In the robot's outer arm, cables must be held and kept off a pulley that turns at 5,000 rpm. Datum: elbow axis, x forward, heights over the robot's foot.

- The bundle, up to 22 across, rises from the floor at (114, 6), runs level at 242 to (79.2, -28.3) and rises again. A clamp holds it there at 278: its foot lies 13.3 ahead of the bundle's middle, its M4 screw 17 to the +y side.
- Pulley: 56 across, at (130, 0), underside at 259.
- Motor plate: from x = 96 on, above 286. Motor plugs: above 358.
- Two bosses, top at 231, x = 66 to 91, with M4 threads at (74, ±44).
- Two circuit boards, 44 x 44 and 44 x 30, with holes on 36 x 36 and 36 x 22, on pressed-in standoffs.

The chamber is 104 wide. Leads cross over the top edge; a rubber U-strip for 2 mm sheet, glued on along its whole length, keeps it from cutting them. 500 a year.

The clamp's foot puts a wall at x = 92.5. In 2 mm sheet its front face is at 94.5, which leaves 1.5 to the motor plate. The wall is 100 wide and ends at 339, under the plugs.

The bundle has to pass below, so I cut a gate 66 wide and leave a leg of 17 on each side, bent back onto the bosses. The metal from the gate isn't wasted: a tongue 62 wide is bent forward as a shelf between bundle and pulley. Its underside at 254 is at least 1 mm over the bundle, its top 3 mm under the pulley.

The boards sit one above the other on the rear face, beside the clamp. All bends have an inner radius of 3. One piece of DC01, cut by laser, bent and zinc plated, does the work of wall, shelf and feet.

The part in CadQuery (millimetres):

```python
"""Harness bracket. Stands between the harness and the motor's pulley, with a shelf under the pulley, and carries a clamp and two boards."""

import math
import cadquery as cq

SWING = 135
PLATE_T = 2
CLEAR = {2.5: 2.9, 3: 3.4, 4: 4.5, 5: 5.5, 6: 6.6, 8: 9}
CLAMP_FOOT = 17
RISER_TURN = 180 - SWING
RISER_OFFSET = (85, 76)  # from the elbow axis to the riser, the duct that the bundle comes up through: along its length and across it
BOSS_TOP = 231
WALL_X, WALL_W, WALL_TOP, WALL_GATE, WALL_BEND = 92.5, 100, 339, 66, 3
WALL_FOOT = 25.5
WALL_SCREWS = [(74, y) for y in (-44, 44)]
SHELF_Z, SHELF_W, SHELF_END, GATE_TOP, WALL_CLAMP_Z = 254, 62, 134, 260, 278
SLIDE_R = 4
SMALL_BOARD_HOLES = [(x, y) for x in (-18, 18) for y in (-11, 11)]
JUNCTION_BOARD_HOLES = [(x, y) for x in (-18, 18) for y in (-18, 18)]
JUNCTION_BOARD_AT = (24, 283)
BRAKE_BOARD_AT = (24, 322)
STANDOFF_D = 4.2
RISER_BEND = 24.5


def polar(r, angle):
    return r * math.cos(math.radians(angle)), r * math.sin(math.radians(angle))


def shifted(points, by):
    return [(x + by[0], y + by[1]) for x, y in points]


def riser_point(along, across=0):
    """From the riser's middle; across counts to the left of its length, toward +y."""
    (ux, uy), u, v = polar(1, RISER_TURN), RISER_OFFSET[0] + along, across - RISER_OFFSET[1]
    return u * ux - v * uy, u * uy + v * ux


RISE_AT = riser_point(-2 * RISER_BEND)  # where the harness rises in the outer arm
WALL_CLAMP_SCREW = (RISE_AT[1] + CLAMP_FOOT, WALL_CLAMP_Z)
WALL_STANDOFFS = shifted(JUNCTION_BOARD_HOLES, JUNCTION_BOARD_AT) + shifted(SMALL_BOARD_HOLES, BRAKE_BOARD_AT)


def bent_leg(x0, z0, x1, z1, width):
    """Sheet that comes down at x0 from z0 and is bent level, to end at x1; x0 and z1 are its outer faces."""
    way = math.copysign(PLATE_T, x1 - x0)
    r = WALL_BEND + PLATE_T
    bend_x = x0 + math.copysign(r, way)
    return (
        cq.Workplane("XZ")
        .moveTo(x0, z0)
        .lineTo(x0, z1 + r)
        .tangentArcPoint((bend_x, z1), relative=False)
        .lineTo(x1, z1)
        .lineTo(x1, z1 + PLATE_T)
        .lineTo(bend_x, z1 + PLATE_T)
        .tangentArcPoint((x0 + way, z1 + r), relative=False)
        .lineTo(x0 + way, z0)
        .close()
        .extrude(width / 2, both=True)
    )


gate = cq.Workplane("XY", origin=(0, 0, BOSS_TOP)).box(
    SHELF_END, WALL_GATE, GATE_TOP - BOSS_TOP, centered=(False, True, False)
)
foot = cq.Workplane("XY", origin=(0, 0, BOSS_TOP))
rear = cq.Workplane("YZ", origin=(WALL_X, 0, 0))  # points on it are (y, z)

bracket = (
    bent_leg(WALL_X + PLATE_T, WALL_TOP, WALL_X - WALL_FOOT, BOSS_TOP, WALL_W)
    .cut(gate)
    .union(bent_leg(WALL_X, WALL_TOP, SHELF_END, SHELF_Z, SHELF_W))
    .edges("|X")
    .edges(">Z")
    .fillet(SLIDE_R)
    .cut(foot.pushPoints(WALL_SCREWS).circle(CLEAR[4] / 2).extrude(PLATE_T))
    .cut(rear.pushPoints([WALL_CLAMP_SCREW]).circle(CLEAR[4] / 2).extrude(PLATE_T))
    .cut(rear.pushPoints(WALL_STANDOFFS).circle(STANDOFF_D / 2).extrude(PLATE_T))
)

result = bracket
```
